Current leaves a water electrolyser through this part, which lies between a nickel plate and a plastic insulator, both 160 mm square, and ends in a connection for an M6 cable lug at the upper right; it carries 50 A continuously and 80 A in peaks. From the centre, fluid passages cross it at (−60, −60), (60, 60), (55, −55) and (−55, 55), each sealed by an 18 × 2.5 mm O-ring squeezed between its two neighbours, because the part itself must stay dry. Stacking pins of 8 mm pass at (−69, 38) and (69, −38). Steel end plates rise to y = 95, a sleeved rod of 10 mm diameter stands at (47.5, 85.5), and the bay ends at y = 145; yearly need is 300.

The O-rings set the thickness. They bridge from nickel to plastic through the copper, so a 2 mm sheet squeezes their 2.5 mm cord by 20%. Four holes of 23 mm fit the O-rings' outside and hold them against the pressure, and no liquid reaches the copper.

The same thickness suits the current. A tab 25 mm wide has 50 mm² and carries 80 A at 1.6 A/mm². Beside the 7 mm lug hole 36 mm² remain, at 2.2 A/mm². Copper keeps the loss small, and nickel plating keeps the contact faces from tarnishing.

The tab runs up the right edge from x = 55 to 80, which leaves 2.5 mm to the rod's sleeve. It ends at y = 120. The lug hole lies at y = 107.5, 12.5 mm above the end plates' edge, so a lug and its nut clear the steel. A 3 mm radius eases the tab's root. At 300 a year the outline is laser-cut and deburred before plating.

CAD program (OpenSCAD, mm):

```openscad
// Negative collector. Its four large holes are the glands of O-rings, which keep the copper dry.

$fn = 96;

PACK_W = 160;
PACK_R = 3;
COLLECTOR_T = 2;
TAB_W = 25;
TAB_H = 40;
TAB_R = 5;
TAB_HOLE = 7;
TAB_X = (PACK_W - TAB_W) / 2;
TAB_HOLE_Y = PACK_W / 2 + TAB_H - TAB_W / 2;
LIQUID_OFFSET = 60;
GAS_OFFSET = 55;
INLET = [-LIQUID_OFFSET, -LIQUID_OFFSET];
OUTLET = [LIQUID_OFFSET, LIQUID_OFFSET];
GAS_OUTLET = [GAS_OFFSET, -GAS_OFFSET];
GAS_PLUGGED = [-GAS_OFFSET, GAS_OFFSET];
LIQUID_PORTS = [INLET, OUTLET];
GAS_PORTS = [GAS_OUTLET, GAS_PLUGGED];
PLAY = 0.4;  // on the diameter, round the guide pins
ORING_ID = 18;
ORING_CORD = 2.5;
ORING_OD = ORING_ID + 2 * ORING_CORD;
PIN_D = 8;
PIN_HOLE = PIN_D + PLAY;
PIN_X = 69;
PIN_Y = 38;
PINS = [[-PIN_X, PIN_Y], [PIN_X, -PIN_Y]];

side = 1;
eps = 0.01;

// The two guide pin holes of a layer, and its four manifold holes.
module layer_holes(liquid_d, gas_d) {
    for (p = PINS) translate(p) circle(d = PIN_HOLE);
    for (p = LIQUID_PORTS) translate(p) circle(d = liquid_d);
    for (p = GAS_PORTS) translate(p) circle(d = gas_d);
}

module rounded_rectangle(w, h, r) {
    hull()
        for (x = [-1, 1], y = [-1, 1])
            translate([x * (w / 2 - r), y * (h / 2 - r)]) circle(r);
}

module outline() {
    // rounds the inner corner at the foot of the tab
    offset(r = -PACK_R) offset(delta = PACK_R) {
        rounded_rectangle(PACK_W, PACK_W, PACK_R);
        // the lower half of the tab lies within the plate
        translate([side * TAB_X, PACK_W / 2])
            rounded_rectangle(TAB_W, 2 * TAB_H, TAB_R);
    }
}

difference() {
    linear_extrude(COLLECTOR_T) outline();
    translate([0, 0, -eps]) linear_extrude(COLLECTOR_T + 2 * eps) {
        translate([side * TAB_X, TAB_HOLE_Y]) circle(d = TAB_HOLE);  // takes an M6 cable lug
        layer_holes(ORING_OD, ORING_OD);
    }
}
```
